- Keeps a row of 2.381 mm balls in a carriage when it is off its rail.
- Datum: rail centre x = 0, carriage mid-length y = 0; everything lies in the plane of the ball centres.
- Balls: centres at x = 6.25. The carriage's raceway edges lie at x = 6.3, 1.2 above and below the plane.
- On the rail it must run untouched in a slot 0.8 wide with its floor at x = 4, and stay clear of the balls.
- Fixing points: plastic caps beyond y = ±16.2, each 4.8 thick. Each has a groove 0.6 wide, with a round floor of radius 3.7 about x = 8.45, y = ±16.8, ending at x = 11.2. A flat plate then covers the cap.
- Balls are pressed in past its middle at assembly, so it must yield and recover.
- Oily workshop air. 200,000 a year.

It must give way to a ball and spring back, so it is 301 spring steel wire, bent from coil with both bends in one plane.

A diameter of 0.5 at x = 4.5 suits both neighbours. In the rail's slot it has 0.15 at each side and 0.25 behind; to the balls it has 0.31. Off the rail, 1.92 remains between the wire and a raceway edge, so a 2.381 ball can't drop out.

The straight runs 33.6 mm, past the ends of the ball row. Each end then hooks round its cap at a centre-line radius of 3.95, so the wire lies on the groove's floor and its outside comes flush with the cap's face, under the plate. That radius is about eight wire diameters, easy to bend.

The hooks wrap 128 degrees. This takes them past the outermost point of the cap and back toward the body, so they hold by themselves before the plate goes on.

CAD program (build123d, mm):

```python
"""Retainer wire. Straight along the balls, with a hook at each end that springs over a cap.

Here x = 0 is the centre line of the straight, which lies at x = 4.5 from the rail's centre.
"""

from build123d import *

BALL_X = 6.25
TURN_R = 2.2
TURN_X = BALL_X + TURN_R
BODY_L = 32.4
CAP_T = 4.8
WIRE_D, WIRE_X = 0.5, 4.5
WIRE_WRAP = 128  # the hook, which lies flush with the cap's face
WIRE_R = TURN_X - WIRE_X
WIRE_Y = CAP_T - WIRE_R - WIRE_D / 2  # centre of the hook, from the body's end


def wire_path():
    half = BODY_L / 2 + WIRE_Y
    with BuildLine() as path:
        Line((0, -half), (0, half))
        JernArc((0, half), (0, 1), WIRE_R, -WIRE_WRAP)
        JernArc((0, -half), (0, -1), WIRE_R, WIRE_WRAP)
    return path.wire()


path = wire_path()
with BuildPart() as wire:
    with BuildSketch(Plane(path @ 0, z_dir=path % 0)):
        Circle(WIRE_D / 2)
    sweep(path=path)

result = wire.part
```
